The tilt screw of a table saw runs in a brass swivel block, which must hang from the cabinet's end wall and swing by less than 10° as the saw unit tilts. Measured from the screw's axis along the pin, the block has a 15 mm cross bore for the screw and an M10x1 thread that ends at a face at 22 mm; then come a loose brass ring 11.7 mm long with a 16.2 mm bore, a steel bush with a 16 mm bore from 34 to 58.5 mm, and the wall to 61 mm with a 16.5 mm hole, open to the outside. The unit weighs about 60 kg with its centre some 150 mm to one side, and the screw acts 258 mm below the tilt axis, so the pin carries about 60 × 9.81 × 150 / 258 = 340 N at the screw's axis; 600 a year, in wood dust.

The wall's hole is open to the outside, so the pin goes in there and screws into the swivel block. It is turned from free-cutting steel bar.

The journal is 15.95 mm, a running fit in the 16 mm bush. It is 39.1 mm long, while ring, bush and wall add up to 38.7 mm, so 0.4 mm of end play remains when its shoulder is tight on the brass. A 20 mm head, 3 mm thick, covers the 16.5 mm hole and keeps the pin from being drawn inwards.

The M10x1 end stops 9 mm from the screw's axis, 1.5 mm clear of the cross bore. The fine pitch leaves 8.6 mm in the thread's relief, the weakest place: 340 × 22 / 62.4 = 120 MPa.

An 8 mm hexagon socket, 7 mm deep, tightens it without a tall head outside. Thread locker goes on the M10x1, because the pin turns to and fro in the bush with the block and could otherwise work loose. The pin is blackened.

The part in CadQuery (millimetres):

```python
"""Swivel pin."""

import math
import cadquery as cq

CAB_X = 296
TILT_X = 235


def relief_width(pitch):
    return math.ceil(3.2 * pitch) / 2


TILT_BOSS = 22
SWIVEL_PIN = (9, CAB_X - TILT_X + 3.1)


def make_swivel_pin():
    start, end = SWIVEL_PIN
    thread, shank, head = 10 / 2, 15.95 / 2, 20 / 2
    under_head = end - 3
    edge = 0.5
    pitch = 1
    depth, width = round(0.7 * pitch, 1), relief_width(pitch)

    # The whole turned pin along z, with a relief at the thread's shoulder and a chamfer at its tip.
    pin = (
        cq.Workplane("XZ")
        .polyline([
            (0, start),
            (thread - depth, start),
            (thread, start + depth),
            (thread, TILT_BOSS - width),
            (thread - depth, TILT_BOSS - width),
            (thread - depth, TILT_BOSS),
            (shank - edge, TILT_BOSS),
            (shank, TILT_BOSS + edge),
            (shank, under_head),
            (head - edge, under_head),
            (head, under_head + edge),
            (head, end - edge),
            (head - edge, end),
            (0, end),
        ])
        .close()
        .revolve(360, (0, 0, 0), (0, 1, 0))
    )

    # A broached hexagon along z, with room for the chips.
    flats, floor = 8, end - 7
    drill = (
        cq.Workplane("XZ")
        .polyline([
            (0, floor - 1 - 0.3 * flats),
            (flats / 2, floor - 1),
            (flats / 2, end),
            (0, end),
        ])
        .close()
        .revolve(360, (0, 0, 0), (0, 1, 0))
    )
    hexagon = (
        cq.Workplane("XY", origin=(0, 0, floor))
        .polygon(6, 2 * flats / math.sqrt(3))
        .extrude(end - floor)
    )
    return pin.cut(drill).cut(hexagon)


result = make_swivel_pin()
```
